A laser welding head has a small drawer that carries its protective window. Please design the seal behind the drawer's front: shielding gas at 0.1 bar stays in, and welding fume stays out.

Take the middle of the drawer's front as datum.

- The drawer's body behind the front is 26 mm wide and 10 mm high.
- The front plate is 54 × 18 mm.
- The slot in the block has round ends. With its chamfer it opens 37.4 × 11.4 mm.
- Two M3 screws pass at 22.5 mm left and right.
- With the front in place, 1.2 mm remain between it and the block.

The drawer is pulled out often, so the seal must stay on it. It sits close to the weld and gets warm. One per head, 100 a year.

Heat and frequent opening point to silicone, which stays elastic when warm and doesn't stick to the block as readily as a paste would. The gap is 1.2 mm, so I cut the gasket from 1.5 mm sheet. That is a squeeze of 20 %, which two M3 screws can pull down.

The outline follows the front plate, 54 × 18 mm with 1 mm corners. The opening is 26 × 10 mm, the same as the drawer's body, so the gasket sits close round it and comes out with it. It is smaller than the slot on purpose: the sheet covers the slot's round ends.

Above and below the slot 3.3 mm of gasket bear on the block. The 3.4 mm screw holes leave 2.1 mm towards the slot, the narrowest place, which is enough at 0.1 bar. The shape is flat, so it is simply cut from sheet.

CAD program (FreeCAD, mm):

```python
"""Drawer gasket. Under the drawer's front: it keeps the gas in and the fume out."""

import FreeCAD as App
import Part
from FreeCAD import Vector

CLEAR = {2.5: 2.9, 3: 3.4, 4: 4.5, 5: 5.5, 6: 6.6, 8: 9, 10: 11, 12: 13.5, 14: 15.5}
LENS_BLOCK = 56
DRAWER_Z = -12
DRAWER_T = 10
DRAWER_W = 26
DRAWER_FRONT = (54, 18, 5)
DRAWER_GASKET_T = 1.5
DRAWER_SPOTS = [Vector(LENS_BLOCK / 2, y, DRAWER_Z) for y in (-22.5, 22.5)]

length, width = DRAWER_FRONT[:2]
gasket = Part.makeBox(length, width, DRAWER_GASKET_T, Vector(-length / 2, -width / 2, 0))
corners = [e for e in gasket.Edges if e.BoundBox.ZLength > DRAWER_GASKET_T / 2]
gasket = gasket.makeFillet(1, corners)

window = Part.makeBox(DRAWER_W, DRAWER_T, DRAWER_GASKET_T + 2, Vector(-DRAWER_W / 2, -DRAWER_T / 2, -1))
holes = [
    Part.makeCylinder(CLEAR[3] / 2, DRAWER_GASKET_T + 2, Vector(spot.y, 0, -1))
    for spot in DRAWER_SPOTS
]
gasket = gasket.cut([window] + holes)

result = gasket
Part.show(result)
```
